A blowtorch's petrol tank is filled upside down through a bushing in its bottom, and this plug closes it. Depths are from the bushing's outer face, inward.

- The bushing has a recess 21.75 mm wide and 3 mm deep. A lead ring, 16 x 22 x 1.5 mm, lies on its floor.
- Behind it the bore is 16.25 mm to a depth of 4.5 mm, then M16 x 1.5 to 12.5 mm.
- The plug may stand no more than 2 mm past the bushing's inner end.
- It sits in a hollow whose rim is 97 mm across and 28 mm outside the datum. The plug stays inside that rim.
- Started by fingers, then tightened hard enough to bed the lead, with whatever is at hand.
- Seals petrol at 3 bar, 6 bar at proof.
- 4,000 a year.

Turned from C360 brass bar, which cuts cleanly and resists petrol. The head is 21.5 mm across, so it enters the recess and presses the lead ring while the recess walls it in. A 16 mm neck centres the ring. The thread is 7 mm long after its relief and ends level with the bushing's inner end before the lead beds down. At 6 bar the pressure over the ring's 22 mm pushes with only 228 N.

For turning, the outer 19 mm of the head is milled to an ear 8 mm thick, which fingers can grip. An 11 mm cross hole takes a bar. The hollow's rim is in the way of a long bar lying flat, so the hole is wide: a 6 mm bar can tilt nearly 28 degrees in it, and about 22 clears the rim. At least 4 mm of metal remains round the hole. The head ends 21.5 mm outside the datum, 6.5 mm short of the rim.

CAD program (FreeCAD, mm):

```python
"""Filler plug.

Z runs inward from the face that presses the lead ring. Before the lead beds down,
that face lies 1.5 mm inside the bushing's outer face.
"""

import math

import FreeCAD as App
import Part
from FreeCAD import Vector

FILLER_D, FILLER_P = 16, 1.5
PLUG_D, PLUG_HEAD, PLUG_L, GASKET_T = 21.5, 23, 11, 1.5
EAR_T, EAR_H, EAR_HOLE = 8, 19, 11
HEAD_R = 6


def relief(d, pitch):
    """Diameter and width of the groove in which an outside thread ends."""
    return round(d - 1.4 * pitch, 1), 2 if pitch <= 1 else 2.5


def plug_turning():
    root, width = relief(FILLER_D, FILLER_P)
    start = GASKET_T + width
    tip = round(0.7 * FILLER_P, 1)
    arc_start = Vector(PLUG_D / 2 - HEAD_R, 0, -PLUG_HEAD)
    arc_end = Vector(PLUG_D / 2, 0, HEAD_R - PLUG_HEAD)
    bend = HEAD_R * math.sqrt(0.5)
    arc_middle = Vector(arc_start.x + bend, 0, arc_end.z - bend)
    outline = Part.makePolygon([
        arc_end,
        Vector(PLUG_D / 2, 0, 0),
        Vector(FILLER_D / 2, 0, 0),
        Vector(FILLER_D / 2, 0, GASKET_T),
        Vector(root / 2, 0, GASKET_T),
        Vector(root / 2, 0, start),
        Vector(FILLER_D / 2, 0, start),
        Vector(FILLER_D / 2, 0, PLUG_L - tip),
        Vector(FILLER_D / 2 - tip, 0, PLUG_L),
        Vector(0, 0, PLUG_L),
        Vector(0, 0, -PLUG_HEAD),
        arc_start,
    ])
    arc = Part.Arc(arc_start, arc_middle, arc_end).toShape()
    profile = Part.Face(Part.Wire([arc] + outline.Edges))
    return profile.revolve(Vector(0, 0, 0), Vector(0, 0, 1), 360)


ear_sides = [
    Part.makeBox(PLUG_D, 2 * PLUG_D, EAR_H, Vector(x, -PLUG_D, -PLUG_HEAD))
    for x in (-EAR_T / 2 - PLUG_D, EAR_T / 2)
]
ear_hole = Part.makeCylinder(
    EAR_HOLE / 2, 2 * EAR_T, Vector(-EAR_T, 0, EAR_H / 2 - PLUG_HEAD), Vector(1, 0, 0)
)

result = plug_turning().cut(ear_sides).cut(ear_hole)
Part.show(result)
```
